- Holds three round cable sockets upright at the edge of an aluminium base plate.
- Datum: the panel's outer face, the base's top and the middle socket.
- Sockets: M11 × 0.75 thread with one flat 4.7 mm from its axis, which must keep the socket from turning. Flange 14 mm across; body 10 mm long behind the panel. Each has a nut 13 mm across flats and 2 mm thick.
- The leads approach at 14 mm above the base; the sockets stand 17 mm apart.
- Base: two M3 threads at ±8.5 mm, 9 mm behind the outer face. Their button heads are 5.7 mm across and must go in from above with the sockets fitted.
- Room: 60 mm of width; a motor passes 34 mm above the base.
- Load: plugs are pushed and pulled with up to 40 N.
- Clean, dry room; 50 a year.

This is a simple angle: a panel for the sockets and a foot for two screws. It is laser-cut from 1.5 mm DC01 and bent once, with a 1.5 mm inner radius.

The panel is 54 mm wide and 24 mm high, 10 mm under the passing motor. At 17 mm pitch the nuts, 15 mm over their corners, keep 2 mm between them. Each hole is 11.3 mm with a flat 4.9 mm above its middle. The socket's own flat is at 4.7 mm, so it can't turn when its nut is tightened.

The foot reaches back 14 mm. Its 3.4 mm holes lie midway between the sockets, where 17 - 11 = 6 mm stays open. The 5.7 mm heads and the key pass through there.

A 40 N pull at 14 mm height gives 560 N mm at the bend. With 54 × 1.5² / 6 = 20 mm³ that is 28 MPa, far below the steel's yield.

CAD program (build123d, mm):

```python
"""Socket bracket."""

from build123d import *

PANEL_W = 54
PANEL_H = 24
PANEL_FOOT = 14
PANEL_T = 1.5
SOCKET_X = (-17, 0, 17)
SOCKET_Z = 14
SOCKET_D = 11
PANEL_BOLTS = [(-8.5, -9), (8.5, -9)]
SOCKET_FLAT = 4.7  # keeps a socket from turning
SOCKET_HOLE, SOCKET_HOLE_TOP = SOCKET_D + 0.3, SOCKET_Z + SOCKET_FLAT + 0.2
CLEARANCE = {1.6: 1.8, 2: 2.4, 2.5: 2.9, 3: 3.4, 4: 4.5, 6: 6.6}
CUT = Mode.SUBTRACT


def outline(points, plane):
    """A sketch through points (u, v) or (u, v, corner radius)."""
    with BuildSketch(plane, mode=Mode.PRIVATE) as sketch:
        flat = [p[:2] for p in points]
        clockwise = sum(a[0] * b[1] - b[0] * a[1] for a, b in zip(flat, flat[1:] + flat[:1])) < 0
        Polygon(*(flat[::-1] if clockwise else flat), align=None)
        for u, v, radius in (p for p in points if len(p) == 3):
            fillet(sketch.vertices().sort_by_distance((u, v, 0))[0], radius)
    return sketch.sketch


def rectangle(x0, x1, y0, y1, corner=0, radius=0):
    c = corner
    if c:
        return [(x0 + c, y0), (x1 - c, y0), (x1, y0 + c), (x1, y1 - c), (x1 - c, y1), (x0 + c, y1), (x0, y1 - c), (x0, y0 + c)]
    return [(x, y, radius) if radius else (x, y) for x, y in ((x0, y0), (x1, y0), (x1, y1), (x0, y1))]


def prism(points, start, end, plane=Plane.XY, mode=Mode.ADD):
    extrude(outline(points, plane.offset(start)), end - start, dir=plane.z_dir, mode=mode)


def rounds(d, start, end, at=((0, 0),), plane=Plane.XY, mode=Mode.ADD):
    with Locations(*[plane.location * Pos(u, v, (start + end) / 2) for u, v in at]):
        Cylinder(d / 2, abs(end - start), mode=mode)


t = PANEL_T
with BuildPart() as piece:
    prism([(-PANEL_FOOT, 0), (0, 0, 2 * t), (0, PANEL_H), (-t, PANEL_H), (-t, t, t), (-PANEL_FOOT, t)], -PANEL_W / 2, PANEL_W / 2, Plane.YZ)
    rounds(SOCKET_HOLE, 0, t, [(x, SOCKET_Z) for x in SOCKET_X], Plane.XZ, CUT)
    prism(rectangle(-PANEL_W / 2, PANEL_W / 2, SOCKET_HOLE_TOP, PANEL_H), 0, t, Plane.XZ)
    rounds(CLEARANCE[3], 0, t, PANEL_BOLTS, mode=CUT)

result = piece.part
```
